Where two copper busbars overlap by 80 mm, a backing must let a fitter clamp them from the front with one spanner. The bars are each 12.7 mm thick and 50.8 mm high, with two 13.5 mm holes 40 mm apart, centred on the overlap. Two M12 bolts of grade 8.8 come through and stand 16.6 mm out of the rear bar. The next phase's bolt heads begin 89 mm behind that bar, and at least 25 mm of air must remain. Each switchboard has 12 such joints, so 480 pieces are needed a year.

With loose nuts, someone would need a second spanner between the phases, where there is little room. One plate with both threads can't turn, because each bolt holds it for the other.

It is sawn from 38.1 × 12.7 mm steel bar to 80 mm, the length of the overlap. Two through holes are tapped M12, 40 mm apart and 20 mm from the ends. The bar's height keeps the plate about 6 mm inside the busbars' upper and lower edges.

The thread is 12.7 mm long, slightly more than the bolt's diameter, so mild steel can take the clamping force of the stronger bolt. The bolt fills it and stands out by about 4 mm. That leaves some 72 mm of air to the next phase.

Stock bar needs only sawing, drilling and tapping. The plates are then tumbled to take off burrs that would mark the copper, and zinc plated.

CAD program (FreeCAD, mm):

```python
"""Nut plate. Backs a lap of the main bars; tapped M12 twice"""

import FreeCAD as App
import Part
from FreeCAD import Vector

BAR_THREAD = 12
BAR_END = 20
BAR_PITCH = 40
LAP = 2 * BAR_END + BAR_PITCH
NUT_PLATE = (38.1, 12.7)

plate = Part.makeBox(LAP, NUT_PLATE[1], NUT_PLATE[0], Vector(-LAP / 2, 0, -NUT_PLATE[0] / 2))
holes = [
    Part.makeCylinder(BAR_THREAD / 2, NUT_PLATE[1], Vector(way * BAR_PITCH / 2, 0, 0), Vector(0, 1, 0))
    for way in (-1, 1)
]

result = plate.cut(holes)
Part.show(result)
```
